A compressor's outlet valve is a spring-steel reed, 0.1 mm thick and 7 mm wide, that lifts off a 5 mm port up to 29 times a second, and this part limits how far it opens. Reed and stop share one M3 screw, 20 mm from the port's centre, and lie in a slot 7.6 mm wide and 0.6 mm deep with round ends centred on screw and port. The open reed should leave at least the port's own area free without being bent sharply; the surroundings are hot air at up to 0.41 MPa, there is 15 mm of height, and 20,000 stops are needed a year.

A 5 mm port is fully open when the reed stands a quarter of its diameter above it, 1.25 mm. The stop gives 1.3 mm over the port's centre.

How the reed gets there matters more. Folded round a 10 mm radius, a 0.1 mm strip would see 193,000 × 0.1 / 20 = 965 MPa on every stroke. Here it rolls onto a long curve, 81 mm in radius on the reed's side, and sees about 120 MPa where it lies on the curve. The curve turns through 8°, then runs straight for 7.5 mm, so the reed is backed to its tip.

The flat heel clamps the reed under the screw. At 7 mm wide it lies in the slot, whose walls keep the stop from turning; the heel's corners are rounded to 3.2 mm to fit the slot's end.

The material is 1 mm stainless 304, which will not rust in moist air. It is blanked, formed and tumbled, so no burr can cut the reed.

CAD program (OpenSCAD, mm):

```openscad
// Reed stop.

$fn = 96;

M3_HOLE = 3.2;
REED_W = 7;
LIFT = 8;
// the reed rolls onto a long curve
STOP_T = 1;
STOP_FLAT = 5;
STOP_L = 7.5;
STOP_BEND_R = 80;
STOP_HEEL_R = 3.2;

bend_step = LIFT / 16;
reach = STOP_FLAT + (STOP_BEND_R + STOP_T) * sin(LIFT) + STOP_L;  // just past the tip
eps = 0.01;

// Point on the bend, at an angle from the end of the flat.
function on_bend(radius, angle) =
    [-STOP_FLAT - radius * sin(angle), STOP_T + STOP_BEND_R - radius * cos(angle)];

// Side view, x along the reed and y up.
module profile() {
    tip = on_bend(STOP_BEND_R + STOP_T, LIFT) + STOP_L * [-cos(LIFT), sin(LIFT)];

    polygon(concat(
        [[REED_W / 2 + eps, 0]],
        [for (a = [0 : bend_step : LIFT]) on_bend(STOP_BEND_R + STOP_T, a)],
        [tip, tip + STOP_T * [sin(LIFT), cos(LIFT)]],
        [for (a = [LIFT : -bend_step : 0]) on_bend(STOP_BEND_R, a)],
        [[REED_W / 2 + eps, STOP_T]]
    ));
}

// Top view, with the rounded heel.
module outline() {
    hull() {
        for (side = [-1, 1])
            translate([REED_W / 2 - STOP_HEEL_R, side * (REED_W / 2 - STOP_HEEL_R)])
                circle(r = STOP_HEEL_R);
        translate([-reach, -REED_W / 2])
            square([STOP_L, REED_W]);
    }
}

difference() {
    intersection() {
        rotate([90, 0, 0])
            linear_extrude(height = REED_W + 2 * eps, center = true)
                profile();
        translate([0, 0, -eps])
            linear_extrude(height = reach)
                outline();
    }
    translate([0, 0, -eps])
        cylinder(d = M3_HOLE, h = STOP_T + 2 * eps);
}
```
